Under each corner of a spraying drone, a foot plate joins a landing leg to the frame. With the aircraft's centre as datum, it bears up against a flat deck and meets M5 threads at (165, 316), (165, 404) and (212.1, 326.2) mm; the leg's aluminium socket, 38 mm outside, joins it permanently at (156.6, 354), leaning 24.8° from upright, and a battery slides past at x = 129 up to y = 352. Close beside the plate, two M5 button heads, 9.5 mm across, stand 2.75 mm out of the deck at (204, 350.6) and (191.8, 368.9), and the battery's guide reaches x = 142.2 up to y = 316. In a hard landing the ground pushes up with 665 N at x = 286, in wet and chemical spray; 1,600 are needed a year, half of them for mirrored corners.

The ground force acts outside the plate and pries it off the deck. If the plate bears only at its outer edge, x = 222, that edge takes 665 x 121 / 57 = 1,410 N. At the neck, x = 185, this bends 43 mm of plate with 52 N m. With 8 mm thickness that is about 114 MPa, slightly over the 110 MPa or so that 6061-T6 keeps beside a weld. At 6 mm it would be about 200 MPa. Bearing at the edge alone is the worst case, so a drop test must decide.

6061 welds to the aluminium socket. The plate is laser-cut with plain 5.5 mm holes and no countersinks, so one blank serves both hands when turned over. Its inner edge at x = 131 clears the battery by 2 mm and leaves a ledge for the weld. Anodising follows welding.

CAD program (CadQuery, mm):

```python
"""Leg plate."""

import math
import cadquery as cq

rail_x = 165
motor_xy = 806
hinge_x = 244
hinge_y = 352
spread = math.atan2(motor_xy - hinge_y, motor_xy - hinge_x)
stub_screw_u = -41
foot_plate_t = 8
foot_rail_screws = [316, 404]


def on_block(u):
    """In plan: a place along the axis of the right rear rotor arm, outward from its hinge."""
    return hinge_x + u * math.cos(spread), hinge_y + u * math.sin(spread)


foot_screws = [(rail_x, y) for y in foot_rail_screws]
stub_screw = on_block(stub_screw_u)

# corners (x, y, radius)
corners = [(177, 305, 8), (222, 316, 8), (222, 334, 8), (185, 350, 8), (184, 378, 10), (176, 413, 6), (154, 413, 6), (131, 370, 14), (131, 335, 14), (154, 305, 8)]

plate = cq.Workplane("XY").polyline([(x, y) for x, y, r in corners]).close().extrude(foot_plate_t)
for x, y, r in corners:
    plate = plate.edges(cq.selectors.NearestToPointSelector((x, y, foot_plate_t / 2))).fillet(r)

screw_holes = cq.Workplane("XY").pushPoints([*foot_screws, stub_screw]).circle(5.5 / 2).extrude(foot_plate_t)

result = plate.cut(screw_holes)
```
